Pushed on a model servo's output by hand and held by a screw, the horn turns 0.7 N·m into push and pull on a control link. The output is a 25-tooth spline, 5.96 mm over the teeth, 5.3 at the roots and 4.5 high, rising from a flat boss that the horn must not touch, and tapped for an M3 x 6 screw with a head 5.6 mm across and 2.4 high. Builders want several link holes, from under 9 mm to over 14 mm radius, in four directions; 5,000 horns a year.

Acetal is tough, slides well on a link's pin and moulds the fine spline directly, so nothing has to be cut afterwards.

The socket is 3.7 mm deep on the 4.5 mm spline, which keeps the horn 0.8 mm off the boss. It is 0.03 mm tight, so there is no play, and a chamfered mouth starts it. The torque puts about 250 N on the spline's flanks, roughly 10 MPa.

Four arms, 2.4 mm thick, have 1.4 mm holes at 7.5, 10.5, 13.5 and 16.5 mm. They taper towards the tip, as the bending moment does. With the link in the outer hole, 42 N × 12.1 mm gives 20 MPa at the grooved root, 2.0 mm thick.

A 1.2 mm web between socket and screw well takes the screw's clamp against the spline's tip. The well is 5.9 mm across for the head.

The mould parts under the arms, and the hub below has 1 degree of draft.

The model, in CadQuery:

```python
"""Horn."""

import math
import cadquery as cq

LEAD_IN = 0.3
SPLINE_TEETH, SPLINE_D, SPLINE_ROOT_D, SPLINE_LAND = 25, 5.96, 5.3, 0.1  # 25T servo spline
HORN_R, HORN_TIP_R, HORN_ROOT_W, HORN_FILLET, HORN_T, HORN_H = 18.5, 2.0, 10.4, 1.5, 2.4, 6.5
HORN_HOLES, HORN_HOLE_D = [7.5 + 3 * k for k in range(4)], 1.4
HORN_HUB_D, HORN_SOCKET_L, HORN_WEB, HORN_GRIP, HORN_BORE = 8.8, 3.7, 1.2, 0.03, 3.2  # the socket is tight on the spline
HORN_RING_D, HORN_RING_H, HORN_WELL_D, HORN_MOAT_D, HORN_MOAT_H = 7.3, 0.5, 5.9, 8.9, 0.4
DRAFT = 1.0


def level(z):
    return cq.Workplane("XY", origin=(0, 0, z))


def polar(radius, degrees):
    return radius * math.cos(math.radians(degrees)), radius * math.sin(math.radians(degrees))


def post(diameter, z0, z1):
    """An upright round boss, or hole."""
    return level(z0).circle(diameter / 2).extrude(z1 - z0)


def turned(outline):
    """An outline of (diameter, z) points revolved about z."""
    points = [(d / 2, z) for d, z in outline]
    return cq.Workplane("XZ").polyline(points).close().revolve(360, (0, 0, 0), (0, 1, 0))


def spline_points(play=0.0):
    pitch, land = 360 / SPLINE_TEETH, math.degrees(SPLINE_LAND / SPLINE_D)
    tooth = [(SPLINE_D, -land), (SPLINE_D, land), (SPLINE_ROOT_D, pitch / 2 - land), (SPLINE_ROOT_D, pitch / 2 + land)]
    return [polar((d + play) / 2, k * pitch + a) for k in range(SPLINE_TEETH) for d, a in tooth]


under, lean = HORN_H - HORN_T, math.tan(math.radians(DRAFT))
floor = HORN_SOCKET_L + HORN_WEB
mouth = SPLINE_D + LEAD_IN
root, tip = HORN_ROOT_W / 2, HORN_TIP_R - 0.1

# two opposite arms, crossed with the same pair a quarter turn on
pair = (
    level(under)
    .polyline([(0, -root), (HORN_R, -tip), (HORN_R, tip), (0, root), (-HORN_R, tip), (-HORN_R, -tip)])
    .close()
    .extrude(HORN_T)
)
arms = pair.union(pair.rotate((0, 0, 0), (0, 0, 1), 90)).edges("|Z").fillet(HORN_FILLET)
holes = (
    level(under)
    .pushPoints([polar(radius, 90 * k) for radius in HORN_HOLES for k in range(4)])
    .circle(HORN_HOLE_D / 2)
    .extrude(HORN_T)
)

horn = (
    arms.cut(holes)
    .union(turned([(0, 0), (HORN_HUB_D - 2 * lean * under, 0), (HORN_HUB_D, under), (0, under)]))
    .cut(post(HORN_MOAT_D, HORN_H - HORN_MOAT_H, HORN_H))
    .union(post(HORN_RING_D, HORN_H - HORN_MOAT_H, HORN_H + HORN_RING_H))
    .cut(post(HORN_WELL_D, floor, HORN_H + HORN_RING_H))
    .cut(post(HORN_BORE, 0, floor))
    .cut(level(0).polyline(spline_points(-HORN_GRIP)).close().extrude(HORN_SOCKET_L))  # 25T servo spline
    .cut(turned([(0, 0), (mouth, 0), (0, mouth / 2)]))
)

result = horn
```
